A drone's motor arm is a carbon tube, 16 outside and 14 inside, held at each end in an aluminium socket. We need the piece inside the tube's end that its screws thread into.

Measured from the tube's end, the M3 screws enter from both sides at 7 and 17 mm. They are 6 long, and their heads seat 9.3 from the tube's axis. A 2 mm pin at 21 mm, a quarter turn round, must stand firmly in this piece; it sets the tube's angle in the socket.

Two leads of 2.2 mm and one of 1.5 mm run through the middle, without plugs. A foot caught on landing twists the tube with 12.8 N m. The joint gets wet, and aluminium corrodes against carbon. Quantity: 1,600 a year.

I make it as a thick ring of 6061, turned from bar, then drilled and tapped across in a jig. At 13.7 outside it leaves 0.15 mm all round for epoxy with glass beads. Beads and anodising both keep aluminium off the carbon.

The bore is 6.5. That passes the three leads, and leaves a 3.6 mm wall for the M3 threads. The screw tips end 3.3 from the axis, about level with the bore, so they don't stand in the leads' way.

A length of 24 takes both screw rows and leaves 2 mm beyond the pin. The bond then has about 960 mm² at a radius of 6.9: 12,800 / (960 × 6.9) = 1.9 MPa under the landing twist, before the screws help. The pin's hole is 1.98, a press fit. Chamfers of 0.4 at both ends ease it into the glue and take the edge off the lead's way.

The part in FreeCAD (millimetres):

```python
"""Boom sleeve."""

import FreeCAD as App
import Part
from FreeCAD import Vector

BOOM_D = 16
TUBE_WALL = 1
LEAD_IN = 0.4
BOND_GAP = 0.3  # glass beads in the epoxy keep aluminium off carbon
BOOM_SCREWS = (7, 17)
BOOM_SLEEVE_BORE = 6.5
BOOM_SLEEVE_L = 24
KEY_D = 2
BOOM_KEY = 21

d = BOOM_D - 2 * TUBE_WALL - BOND_GAP
bore = BOOM_SLEEVE_BORE
length = BOOM_SLEEVE_L
holes = BOOM_SCREWS
hole_d = 3
lead_in = LEAD_IN
keys = [BOOM_KEY]
key_d = KEY_D - 0.02

part = Part.makeCylinder(d / 2, length).cut(Part.makeCylinder(bore / 2, length))
part = part.makeChamfer(lead_in, [e for e in part.Edges if isinstance(e.Curve, Part.Circle)])

for z in holes:
    part = part.cut(Part.makeCylinder(hole_d / 2, d + 2, Vector(-d / 2 - 1, 0, z), Vector(1, 0, 0)))
for z in keys:
    part = part.cut(Part.makeCylinder(key_d / 2, d / 2 + 1, Vector(0, 0, z), Vector(0, 1, 0)))

result = part
Part.show(result)
```
